- Holds three slot sensors beside a linear axis and lets the user shift each along the travel, then lock it. 600 a year.
- Datum: the flat side of the housing, the middle of the travel, and the line of the fixing threads.
- Housing: M3 threads, 4 deep, at 0 and ±157 along that line.
- Sensors: each has two ears, 3 thick, with 3.2 holes 19.5 apart, overall 25.9 long; it weighs 4 g. The ears lie on the line. The slot's middle is 6.9 in front of the ears' back.
- A moving blade runs 12.9 out from the housing, so the slots must be centred there.
- End sensors work at ±133, with some millimetres of adjustment; the third, for home, near +105.
- Square M3 nuts, 5.5 x 2.4, are to be used.

The blade fixes the depth: 12.9 − 6.9 = 6 mm from housing to sensor. A C-section of that depth, 9 high with 1.5 walls, is a simple extrusion in 6063-T6, sawn to 330 and drilled.

The channel inside is 6 high and 3 deep. A 5.5 square nut slides in it but cannot turn, so a sensor is locked with one tool from the front. The mouth is 3.5, enough for the M3 screws, and its lips hold the nuts. Both ends stay open for the nuts to enter.

The fixing screws sit inside the channel. At each, the lips are opened to 5.9, so a button head passes and bears on the back wall. It leaves the sensors' face clear but stops the nuts. The outer screws at ±157 still let the end sensors move out to about ±141.

The model, in OpenSCAD:

```openscad
// Sensor rail.

$fn = 96;

TRACK_W = 6;
TRACK_H = 9;
TRACK_WALL = 1.5;
TRACK_MOUTH = 3.5;
TRACK_L = 330;
TRACK_SCREWS = [-157, 0, 157];
CLEAR = 3.4;  // M3 clearance
COUNTERBORE = 5.9;
eps = 0.01;

TRACK_HALF = [
    [0, TRACK_H / 2],
    [-TRACK_W, TRACK_H / 2],
    [-TRACK_W, TRACK_MOUTH / 2],
    [TRACK_WALL - TRACK_W, TRACK_MOUTH / 2],
    [TRACK_WALL - TRACK_W, TRACK_H / 2 - TRACK_WALL],
    [-TRACK_WALL, TRACK_H / 2 - TRACK_WALL]
];
TRACK_SECTION = concat(
    TRACK_HALF,
    [for (i = [len(TRACK_HALF) - 1 : -1 : 0]) [TRACK_HALF[i][0], -TRACK_HALF[i][1]]]
);

// Fixing screw: clearance through the back, counterbore through the lips
module screw_hole() {
    translate([0, 0, -eps]) {
        cylinder(d = CLEAR, h = TRACK_W + 2 * eps);
        cylinder(d = COUNTERBORE, h = TRACK_WALL + 2 * eps);
    }
}

difference() {
    rotate([90, 0, 0])
        linear_extrude(height = TRACK_L, center = true)
            polygon(TRACK_SECTION);

    for (y = TRACK_SCREWS)
        translate([-TRACK_W, y, 0])
            rotate([0, 90, 0])
                screw_hole();
}
```
